An underwater crawler trails a bundle of oil hoses and a control cable, and this support carries them clear of its stern. It is welded to a vertical steel plate, over two 12 mm drain holes 120 mm apart at one level; that level and the plate's rear face are the datum. It carries two plates, both tilted 25 degrees up to the rear. The hose clamp's plate, 152 wide and 84 long, has the middle of its underside 326 behind and 137 above the datum. The cable anchor, 132 wide and 30 long, has its own 109 behind and 36 above. The cable pulls up to 8 kN rearward along the tilt, 24 mm to one side and 20 above the plates' underside, and the hoses weigh 500 N at the clamp. It lives in fresh water, must not snag lines, and may reach 500 behind the plate. 60 a year.

Two plates in one tilted plane, above two drain holes, suggest two parallel legs. I make both from one 304 tube, 38 × 2, bent to a U: its closed end is a half circle of 60 radius, so no open end or corner catches a line. Each leg leaves the plate level over its drain hole, bends at 77 mm and rises at 25 degrees for the clamp and anchor to sit on.

The hoses bend the legs with 500 N × 326 mm at the plate, or 42 MPa. The cable is harder: 70 % of its pull falls on the nearer leg, 39 mm above its middle. That gives 25 MPa of tension and 5,600 × 39 / 1,935 = 113 of bending. Both peak at the bend, where the hoses add 32, so it makes about 170 MPa, under 304's 210 but with little to spare.

Every bend has the same 60 mm radius, so one mandrel tool makes the part. Water drains back through the plate's holes, down to their lower edge. That lies 11 mm above the tube's floor, so water of that depth stays in the level part of each leg. Fresh water does 304 no harm there, and ice has room to rise.

The part in CadQuery (millimetres):

```python
"""Hose boom: x forward, y to the left, z up. The plate's rear face is at x = -518, and the level of its drain holes at z = 375."""

import math
import cadquery as cq


def sin(a): return math.sin(math.radians(a))


def cos(a): return math.cos(math.radians(a))


def polar(centre, r, a): return (centre[0] + r * cos(a), centre[1] + r * sin(a))


RAIL_D = 38
RAIL_WALL = 2
RAIL_REAR = -515
STERN_T = 6
BOOM_Y = 60
BOOM_Z = 375
BOOM_KNEE = -595
BOOM_RISE = 25
BOOM_L = 385
BOOM_R = 60  # equal to BOOM_Y: the two end bends meet at y = 0


def mirrored(points):
    """A tube's path from its right end, given its left half."""
    return [(x, -y, z) for x, y, z in points] + points[::-1]


def boom_path():
    knee = (BOOM_KNEE, BOOM_Z)
    setback = BOOM_R * math.tan(math.radians(BOOM_RISE / 2))
    bend = polar(knee, setback, 180 - BOOM_RISE)
    end = polar(knee, BOOM_L - BOOM_R, 180 - BOOM_RISE)
    tip = polar(knee, BOOM_L, 180 - BOOM_RISE)
    p = [cq.Vector(*q) for q in mirrored([
        (RAIL_REAR - STERN_T / 2, BOOM_Y, BOOM_Z),
        (BOOM_KNEE + setback, BOOM_Y, BOOM_Z),
        (bend[0], BOOM_Y, bend[1]),
        (end[0], BOOM_Y, end[1]),
    ])]
    middle = cq.Vector(tip[0], 0, tip[1])
    return cq.Wire.assembleEdges([
        cq.Edge.makeLine(p[0], p[1]),
        cq.Edge.makeTangentArc(p[1], p[1] - p[0], p[2]),
        cq.Edge.makeLine(p[2], p[3]),
        cq.Edge.makeTangentArc(p[3], p[3] - p[2], middle),
        cq.Edge.makeTangentArc(middle, cq.Vector(0, 1, 0), p[4]),
        cq.Edge.makeLine(p[4], p[5]),
        cq.Edge.makeTangentArc(p[5], p[5] - p[4], p[6]),
        cq.Edge.makeLine(p[6], p[7]),
    ])


d = RAIL_D
wall = RAIL_WALL

result = (
    cq.Workplane("YZ", origin=(RAIL_REAR - STERN_T / 2, -BOOM_Y, BOOM_Z))
    .circle(d / 2)
    .circle(d / 2 - wall)
    .sweep(boom_path())
)
```
